- Holds the hydraulic damper that stops a heavy cabinet door, on the side of a steel frame post.
- Post: 40 mm square tube, corners rounded 6 mm. Datum: the edge where its front face would meet its inner side face.
- Damper: M14 × 1.5 thread over its body, from 6 to 77 mm behind its nose. Its axis is horizontal and leans 31° away from the inner side face as it runs back. The nose, pushed home, lies 8.5 mm inboard of that face and 10 mm in front of the datum.
- A thin lock nut, 21 mm across flats, tightens against the rear. The first 12 mm behind the nose stay free.
- Load: 1.7 kN along the axis, backward, at every hard shutting.
- Indoors, in solvent vapour.
- 25 a year, one per machine.

The blow passes beside the post, so the block is a short bracket that must not bend or turn. I saw it from S235 flat bar, which welds straight onto the frame. One mitre at 31° lays it flat on the post and sets the damper's direction, so no jig has to hold an angle.

Along the axis it is 20 mm thick, 1.4 diameters of M14 thread. It is 25 mm high, which leaves 5.5 mm above and below the thread, and it ends 12 mm beyond the axis, with 5 mm of wall and a seat for the nut.

The mitred root measures 23 × 25 mm and stays on the post's flat. The axis runs 23 mm from the root's middle: 1.7 kN × 23 mm = 39 N m, or 17 MPa in bending. That is low enough for a weld that is struck daily. The thread is cut after welding, so heat cannot distort it.

The model, in FreeCAD:

```python
"""Damper block. Origin: the damper's nose, pushed home, not the post's edge; z runs back along the damper's axis, x away from the post, and y is upright."""

import math
import FreeCAD as App
import Part
from FreeCAD import Vector

SHEET = 1.5
TUBE = 40
LEFT_X = SHEET + TUBE / 2
INNER_LEFT = LEFT_X + TUBE / 2
DAMPER_AT = (50, 530, 866)
DAMPER_ANGLE = 59
DAMPER_SEAT = (12, 32)
DAMPER_BLOCK = (12, 25)
DAMPER_NUT = (14, 21, 7)


def damper_root(z):
    """Where the block's mitre meets the latch post."""
    slant = math.radians(90 - DAMPER_ANGLE)
    return (INNER_LEFT - DAMPER_AT[0]) / math.cos(slant) - z * math.tan(slant)


(front, rear), (overhang, height) = DAMPER_SEAT, DAMPER_BLOCK
corners = [(overhang, front), (overhang, rear), (damper_root(rear), rear), (damper_root(front), front)]
points = [Vector(x, -height / 2, z) for x, z in corners]
profile = Part.Face(Part.makePolygon(points + points[:1]))
seat = profile.extrude(Vector(0, height, 0))
bore = Part.makeCylinder(DAMPER_NUT[0] / 2, rear - front, Vector(0, 0, front))

result = seat.cut(bore)
Part.show(result)
```
